The sideways drive of a dispensing robot lies open at the front between two columns, whose inner faces are 590 mm apart and whose front faces are 30 mm wide; it needs a cover that keeps hands and glue drips off rails and belt while the carriage keeps moving. Taking the columns' front plane and the drive's centre height as datum, the carriage's plate runs 1.5 mm behind that plane, its two arms pass forward 43 mm above and below centre, and the unit they carry runs 12 mm ahead, reaching 303 mm to either side of the middle. A hand may press on the cover, and we build 300 robots a year.

The carriage's arms pass above and below, so the cover can be held only at the columns and must span 590 mm unaided. I make it one 6063-T6 extrusion, 650 mm long and ending flush with the columns' outer faces.

It is 84 mm high, which leaves 1 mm to each arm. Of the 12 mm in front it uses 8, so the moving unit passes with 4 mm to spare.

A flat 4 mm strip would bend easily towards the carriage. The crowned section, 4 mm thick in the middle with deeper edges, is more than three times as stiff in that direction. Its hollow back also leaves 5.5 mm over the carriage's middle. A hard push at mid-span can still make it touch the carriage, so it is a cover and no handrail.

Two M3 holes at each end lie 318 mm from the middle, beyond the moving unit's reach. They open into the hollow back, so a separate aluminium packer at each end, 14 mm wide, 48 mm high and 4 mm thick, fills it between cover and column; without it the screws would bend the cover.

CAD program (CadQuery, mm):

```python
"""Beam cover, drawn lying on its back: z = 0 is the columns' front plane and z points forward; y runs along the height, with 0 at the drive's centre."""

import cadquery as cq

CLEARANCE = {3: 3.4, 4: 4.5, 5: 5.5, 8: 9}
DIE_RADIUS = 0.5
BASE_HALF = 295
COLUMN_T = 30
FASCIA_HALF = 42
FASCIA_RISE = 8
FASCIA_T = 4
FASCIA_SCREW_X = 318
FASCIA_SCREW_Y = 16
FASCIA_GAP = FASCIA_RISE - FASCIA_T


def both_sides(half):
    """The corners of one side, followed by their mirror image in x."""
    return half + [(-x, y) for x, y in reversed(half)]


outside = both_sides([(FASCIA_HALF, 0), (FASCIA_HALF, 2), (28, FASCIA_RISE)])
inside = both_sides([(FASCIA_HALF - 12, 0), (26, FASCIA_GAP)])

cover = (
    cq.Workplane("YZ")
    .polyline(outside + inside[::-1])
    .close()
    .extrude(BASE_HALF + COLUMN_T, both=True)
)

# The corners at each height share a radius
for z, radius in ((0, DIE_RADIUS), (2, 1), (FASCIA_GAP, 3), (FASCIA_RISE, 32)):
    cover = cover.edges("|X").filter(lambda e: abs(e.Center().z - z) < 1e-3).fillet(radius)

# Screw holes
result = (
    cover.cut(
        cq.Workplane("XY", origin=(0, 0, FASCIA_GAP))
        .rarray(2 * FASCIA_SCREW_X, 2 * FASCIA_SCREW_Y, 2, 2)
        .circle(CLEARANCE[3] / 2)
        .extrude(FASCIA_T)
    )
)
```
